The front brush shaft of a pool robot runs in two plain bushes, and a track pulls on its outer end. This part holds the bushes in the chassis. Datum: the shaft's axis and the inner face of the chassis plate, inward positive.

- The plate and a 2.4 mm web, centred at 28.1 mm, each have a slot 14.1 mm wide, open downward. The part goes in from below.
- Bushes: 8 mm inside, for the 8 mm shaft, 10 mm outside, 4.5 mm long behind a 1 mm flange, one over each slot.
- The brush roller begins at 31.6 mm; the track's wheel begins at -6.9 mm.
- Holes in the plate for 3.5 mm screws, 18 mm ahead of, above and behind the axis. The plate's inner face leans inward by 0.7° toward the top; the datum is where it stands at the axis's height.
- The pool floor is 35 mm below the axis, and the chassis arch has a radius of 39 mm.
- The track pulls with 39 N at -26.4 mm. That puts about 67 N on the outer bush and 28 N, the other way, on the inner one. A jam can raise the pull to 100 N for a few seconds.
- Grit and chlorinated water. 40,000 a year.

The pull should go straight from each bush into the chassis and not through the screws. The part is therefore a long sleeve that fills both slots, with a bush inside it at each slot. The sleeve measures about 13.9 mm where it passes the slots, so it has 0.2 mm of play in 14.1 mm. Its wall is about 2 mm.

The bushes press into 9.91 mm seats at the two ends. The bore narrows between them, so the mould's two pins can meet in the middle.

Round the sleeve is a drum of 27 mm radius, open toward the plate, with a 2.3 mm floor and four ribs. It carries the three screw bosses, which only keep the part from sliding down again. The drum hangs 8 mm above the pool floor.

ABS is strong enough: 67 N on a bush of 8 x 5.5 mm is 1.5 MPa, and a jam makes it about 4 MPa. It is moulded with a straight pull.

The part in CadQuery (millimetres):

```python
"""Front bearing housing.

z runs outward along the shaft's axis, from the drum's closed face; the plate's inner face is at z = 17.6. y points up.
DRUM_X and CHEEK_X are the places of these two faces from the robot's middle.
"""

import math
import cadquery as cq

DRAFT = 0.7  # degrees
PILOT = 0.8
DRUM_X, DRUM_R, SLEEVE_ENDS, DRUM_SCREW, CHEEK_X = 125, {"rear": 40, "front": 27}, (-12.7, 23.2), 18, 142.6


def lean(height, angle=DRAFT):
    return abs(height) * math.tan(math.radians(angle))


def turned(points):
    """A profile of (radius, height) points, revolved about an upright axis."""
    return cq.Workplane("XZ").polyline(points).close().revolve(360, (0, 0, 0), (0, 1, 0))


def tube(spot, d, bore, tip, root):
    """A drafted boss: d and bore hold at the tip."""
    grow = lean(root - tip)
    return turned([(bore / 2, tip), (d / 2, tip), (d / 2 + grow, root), (bore / 2 - grow, root)]).translate((*spot, 0))


def screw_boss(spot, screw, tip, root, pilot=PILOT):
    """A boss for a thread-forming screw."""
    return tube(spot, round(2.1 * screw, 1), round(pilot * screw, 1), tip, root)


BEARING_D, BEARING_L = 10, 5.5
drum = DRUM_R["front"]

(inner, outer), boss, seat = SLEEVE_ENDS, CHEEK_X - DRUM_X, BEARING_L - 1
r = BEARING_D / 2 - 0.045

housing = (
    turned([(0, 0), (drum - 0.2, 0), (drum, boss - 0.8), (drum - 1.9, boss - 0.8), (drum - 2.4, 2.3), (0, 2.3)])
    .faces("<Z").edges().fillet(2.5)
)
housing = housing.union(turned([(0, inner), (6.9, inner), (7.2, 0), (6.9, outer), (0, outer)]))

for u, v in [(DRUM_SCREW, 0), (0, DRUM_SCREW), (-DRUM_SCREW, 0)]:
    housing = housing.union(screw_boss((u, v), 3.5, boss - lean(v), 2))

rib = (
    cq.Workplane("XY", origin=(0, 0, 2))
    .center((6 + drum - 1) / 2, 0)
    .rect(drum - 1 - 6, 1.6)
    .extrude(8, taper=DRAFT)
)
for angle in (45, 135, 225, 315):
    housing = housing.union(rib.rotate((0, 0, 0), (0, 0, 1), angle))

housing = housing.cut(turned([
    (0, inner), (r + 0.3, inner), (r, inner + 1.6), (r, inner + seat), (r - 0.1, inner + seat), (r - 0.4, 1),
    (r - 0.1, outer - seat), (r, outer - seat), (r, outer - 1.6), (r + 0.3, outer), (0, outer),
]))

result = housing
```
